Workshop air at up to 8 bar stirs the bath of a parts washer, and this fitting brings it through the tank wall below the fluid level, metered to about 100 litres of free air a minute. From the wall's outer face inward there are 0.91 mm of wall with a 13.5 mm hole, a 2.28 mm doubler with a 14 mm hole, and a 6 mm G1/4 back nut; the bubbling tube beyond has 10 mm of M8 x 1 male thread, and outside comes a ball valve with a G1/4 female port 12.5 mm deep, each outer joint being sealed by a fibre washer 1.3 mm thick when squeezed. People tug the air hose with 100 N sideways, 86 mm beyond the valve's near face, and 8,000 fittings are needed a year.

All the features share one axis, so I turn it from 19 mm hexagon bar. Free-cutting brass C360 resists the fluid and drills well; nickel finishes it.

A 12 mm hexagon separates two G1/4 studs, each 12 mm long. The inner one starts with a 2.5 mm plain collar, which passes the washer and wall, 2.2 mm together, and centres the fitting. 

The inner end is tapped M8 x 1 for the tube, 12 mm deep. A 7 mm bore follows, and only the last 3 mm at the valve end are left for the 1.2 mm orifice, a short hole for a thin drill. Its 1.13 mm² passes about 0.2 x 9 x 1.13 x 0.8 = 1.6 litres a second at 8 bar, near 100 a minute.

The tug bends the inner thread relief most, 11.2 mm outside and 8 mm inside: 100 N x 104 mm / 102 mm³ is about 100 MPa, which this brass carries.

The model, in OpenSCAD:

```openscad
// Air adaptor. G1/4 at both ends; the inner end is tapped M8 x 1 for the air tube, and the outer ends in the orifice.
// z = 0 is the hexagon's inner face, a squeezed washer (1.3 mm) outside the tank wall; z runs outward to the valve.

$fn = 96;
eps = 0.01;

G14 = 13.16;
G14_ROOT = 11.4;
STUD = 12;
RELIEF = 2.65;
HEX_AF = 19;
// they centre the washers, and the adaptor in the wall
COLLAR = 1.2;
WALL_COLLAR = 2.5;
ADAPTOR_HEX = 12;
AIR_BORE = 7;
// passes about 100 litres of free air a minute at 8 bar
ORIFICE = 1.2;
ORIFICE_L = 3;
TUBE_D = 8;
TUBE_THREAD = 10;

// A pipe thread from its shoulder at z = 0 up to its tip, with collar, relief and chamfer.
module stud(d, root, length, collar) {
    rotate_extrude()
        polygon([
            [0, -eps], [d / 2, -eps], [d / 2, collar],
            [root / 2 - 0.1, collar], [root / 2 - 0.1, collar + RELIEF],
            [d / 2, collar + RELIEF], [d / 2, length - 1],
            [d / 2 - 1, length], [0, length]
        ]);
}

// A hexagon from z = 0, its corners chamfered at 30 degrees.
module hexagon(af, height) {
    intersection() {
        translate([0, 0, -1])
            cylinder(r = af / 2 / cos(30), h = height + 2, $fn = 6);
        rotate_extrude()
            polygon([
                [0, 0], [af / 2 - 0.2, 0], [af / 2 + 2.4, 1.5],
                [af / 2 + 2.4, height - 1.5], [af / 2 - 0.2, height], [0, height]
            ]);
    }
}

end = ADAPTOR_HEX + STUD;
bore = TUBE_THREAD - STUD;

difference() {
    union() {
        mirror([0, 0, 1])
            stud(G14, G14_ROOT, STUD, WALL_COLLAR);
        hexagon(HEX_AF, ADAPTOR_HEX);
        translate([0, 0, ADAPTOR_HEX])
            stud(G14, G14_ROOT, STUD, COLLAR);
    }

    // orifice
    translate([0, 0, end - ORIFICE_L - eps])
        cylinder(d = ORIFICE, h = ORIFICE_L + 2 * eps);

    // air bore
    translate([0, 0, bore + 2 - eps])
        cylinder(d = AIR_BORE, h = end - ORIFICE_L - bore - 2 + eps);

    // air tube
    translate([0, 0, -STUD - eps])
        cylinder(d = TUBE_D, h = STUD + bore + 2 + eps);
}
```
